Inside a mains drive, bare pins at up to about 400 V stand a few millimetres from an earthed aluminium heat sink. Put solid insulation on the metal where it faces them. Positions: mm behind the drive's front / above its underside, all on one flat face.

- The face begins at 102, where the metal ends, and starts 22 up. Live pins lie between 108 and 151 back and 59 and 109 up; the rectifier's leads run off the front edge between 34 and 51 up, 3.6 mm off the face.
- Two raised seats for power parts must stay bare: 105.5 to 153.5 / 63.5 to 80.5, and 107 to 123.5 / 31.5 to 53.5. They stand 1.5 mm high.
- A plug passes a window at 133.3 to 147.5 / 95 to 113.
- A screw boss, 6.6 mm across, stands at 157.5 / 86.5.

The metal reaches 75 °C, and 90 °C in a fault. The insulation must not raise the power parts off their seats. 20,000 a year.

A thin film is enough, as it only has to stand between metal and pins. Flame-retardant polycarbonate bears 90 °C and lies flat. A steel-rule die cuts outline and openings in one stroke.

- It is 0.4 mm thick. The seats stand 1.5 mm high, so the power parts never touch it.
- It covers 102.2 to 157.5 mm back and 28 to 121 mm up, which takes in all the pins over the metal, and the rectifier's leads to within 0.2 mm of the metal's edge. The edge itself stays bare: there 3.6 mm of air parts it from the leads, and 220 V mains, with surges of up to 4 kV, asks for 3 mm.
- The openings for both seats and the plug leave 0.4 mm along the sides, and 0.23 mm at the seats' corners, where the rounding takes the rest. That is enough to drop the sheet over the seats, which then place it, and little metal stays bare. Acrylic adhesive on its back, which bears 90 °C, holds it there.
- The boss gets a 7.6 mm cut-out, open at the sheet's edge.
- The corners are rounded to 0.8 mm, so that a tear does not start there. The two where the boss's cut-out meets the sheet's edge stay sharp, but they point outward, and no tear starts at them.

The part in CadQuery (millimetres):

```python
"""Insulating sheet. Covers the heat sink's base where it faces live pins. x runs back from the drive's front, y up from its underside; z = 0 is the side toward the pins."""

import cadquery as cq

WALL_Y = 102
FIN_LOW_Z = 22
MODULE_AT = (129.5, 72)
MODULE_SIZE = (44.4, 22, 5.4)
RECTIFIER_AT = (117.5, 42.5)
RECTIFIER_SIZE = (18.5, 22, 3.5)
PAD_SETBACK, SHEET_T = 2.5, 0.4  # the pads end so far inside the sides that live leads leave by; the insulating sheet
RESISTOR_AT = (157.5, 113)
RESISTOR_PITCH = 53
PLUG_WINDOW = (133.3, 147.5, 95, 113)


def span(a0, a1, b0, b1):
    return cq.Workplane("XY").box(a1 - a0, b1 - b0, SHEET_T, centered=False).translate((a0, b0, 0))


RESISTOR_SCREWS = [(RESISTOR_AT[0], RESISTOR_AT[1] + s * RESISTOR_PITCH / 2) for s in (-1, 1)]
MODULE_PAD_W = MODULE_SIZE[1] - 2 * PAD_SETBACK
PADS = [(MODULE_AT[0] - 24, MODULE_AT[0] + 24, MODULE_AT[1] - MODULE_PAD_W / 2, MODULE_AT[1] + MODULE_PAD_W / 2),
        (RECTIFIER_AT[0] + 5.5 - RECTIFIER_SIZE[0] + PAD_SETBACK, RECTIFIER_AT[0] + 6, RECTIFIER_AT[1] - 11, RECTIFIER_AT[1] + 11)]

sheet = span(WALL_Y + 0.2, RESISTOR_AT[0], FIN_LOW_Z + 6, PLUG_WINDOW[3] + 8)
for y0, y1, z0, z1 in (*PADS, PLUG_WINDOW):
    sheet = sheet.cut(span(y0 - 0.4, y1 + 0.4, z0 - 0.4, z1 + 0.4))
sheet = sheet.edges("|Z").fillet(0.8)
sheet = sheet.cut(cq.Workplane("XY").pushPoints(RESISTOR_SCREWS[:1]).circle(3.8).extrude(SHEET_T))

result = sheet
```
